Behind each finger's frame this piece holds the gearmotor and shuts in the thrust bearing of a lead screw. All positions run forward from the gearhead's face: the frame's rear face is at -1.0 mm, with a 12.0 mm bore ahead of it and a 2.2 mm screw hole from below at 1.8; the bearing starts at 3.7, and the screw's 7.5 mm collar runs from 0.8 to 3.7, with a set screw at 2.25 that must be reached on the bench. The gearhead is 10 mm across with a 2 mm shaft, the space behind the frame is 14.1 mm wide, a stalled drive pushes the collar backward with 154 N and twists the gearhead with 0.054 N·m, and 2,000 pieces are needed a year.

Everything here shares one axis, so the piece is turned, from 7075-T6, and hard anodised because a collar rubs on it. The layer builds up the surface, so all sizes here hold after anodising, and the M2 threads are plugged for it.

A 13.6 mm body, 6.3 mm long, stops against the frame's rear face. Ahead of it an 11.96 mm spigot enters the frame's bore and ends at 3.5 mm, which leaves the bearing 0.2 mm.

Inside, a 10 mm bore takes the gearhead up to a lip 0.75 mm thick. The collar runs 0.05 mm ahead of that lip, which is its plain bearing for backward thrust: 154 N over the ring between 3 and 7.5 mm is about 4 MPa. Around the collar the room is 8 mm across.

Two M2 threads lie on the lower side. One takes the screw through the frame, the other a set screw on the gearhead. A 2 mm hole opposite lets a key reach the shaft's set screw before the drive goes into its frame.

The model, in CadQuery:

```python
"""Motor sleeve. Shuts a finger's thrust bearing in and holds its gearmotor; z = 0 is the gearhead's face, z runs forward and y down.
MOTOR_FACE, SCREW_SHOULDER, MOTOR_SET_Y, HUB_END, HUB_SET_Y and CUP_SHOULDER count from a zero 8.7 mm ahead of that face."""

import cadquery as cq

PLAY = 0.05  # beside each running face
RUN = 0.04  # on the diameter of a running fit
LEAD_IN = 0.3  # chamfers at the spigot's front end and at the mouth of the gearhead's bore
MOTOR_D = 10.0
MOTOR_FACE = -8.7
FINGER_THRUST_OUTSIDE = 12.0  # F6-12M: bears 1,590 N at rest; 8 kg on a straight fingertip makes 1,060
SCREW_SHOULDER = -5.0
SEAT_LENGTH = 16.0
MOTOR_SET_Y = MOTOR_FACE - 4.0
SCREW_COLLAR = 2.9
FINGER_COLLAR_D = 7.5
HUB_END = SCREW_SHOULDER - SCREW_COLLAR
HUB_SET_Y = HUB_END + SCREW_COLLAR / 2
SPACER_LENGTH, SPACER_LIP, SPACER_LIP_BORE, COLLAR_ROOM = 3.5, HUB_END - PLAY - MOTOR_FACE, 3.0, 0.5
SPACER_HOLE = HUB_SET_Y - MOTOR_FACE
SPACER_HOLE_D = 2.0
SPACER_LOCK = 1.8
CUP_D, CUP_SHOULDER = 13.6, MOTOR_FACE - 1.0  # the motor sleeve behind a finger's frame


def collar_room(collar_d):
    return [((collar_d + COLLAR_ROOM) / 2, SPACER_LENGTH), ((collar_d + COLLAR_ROOM) / 2, SPACER_LIP), (SPACER_LIP_BORE / 2, SPACER_LIP)]


CUP_END, CUP_STEP, SPIGOT_D = -SEAT_LENGTH - MOTOR_FACE, CUP_SHOULDER - MOTOR_FACE, FINGER_THRUST_OUTSIDE - RUN
CUP_OUTLINE = [(SPIGOT_D / 2 - LEAD_IN, SPACER_LENGTH), (SPIGOT_D / 2, SPACER_LENGTH - LEAD_IN), (SPIGOT_D / 2, CUP_STEP), (CUP_D / 2, CUP_STEP), (CUP_D / 2, CUP_END)]
CUP_INSIDE = [(MOTOR_D / 2 + LEAD_IN, CUP_END), (MOTOR_D / 2, CUP_END + LEAD_IN), (MOTOR_D / 2, 0), (SPACER_LIP_BORE / 2, 0)]

result = (
    cq.Workplane("XZ")
    .polyline([*CUP_OUTLINE, *CUP_INSIDE, *collar_room(FINGER_COLLAR_D)[::-1]])
    .close()
    .revolve(360, (0, 0, 0), (0, 1, 0))
    .cut(cq.Workplane("XZ").center(0, SPACER_HOLE).circle(SPACER_HOLE_D / 2).extrude(CUP_D))
    .cut(
        cq.Workplane("XZ", origin=(0, 2, 0))
        .pushPoints([(0, SPACER_LOCK), (0, MOTOR_SET_Y - MOTOR_FACE)])
        .circle(1)
        .extrude(2 - CUP_D)
    )
)
```
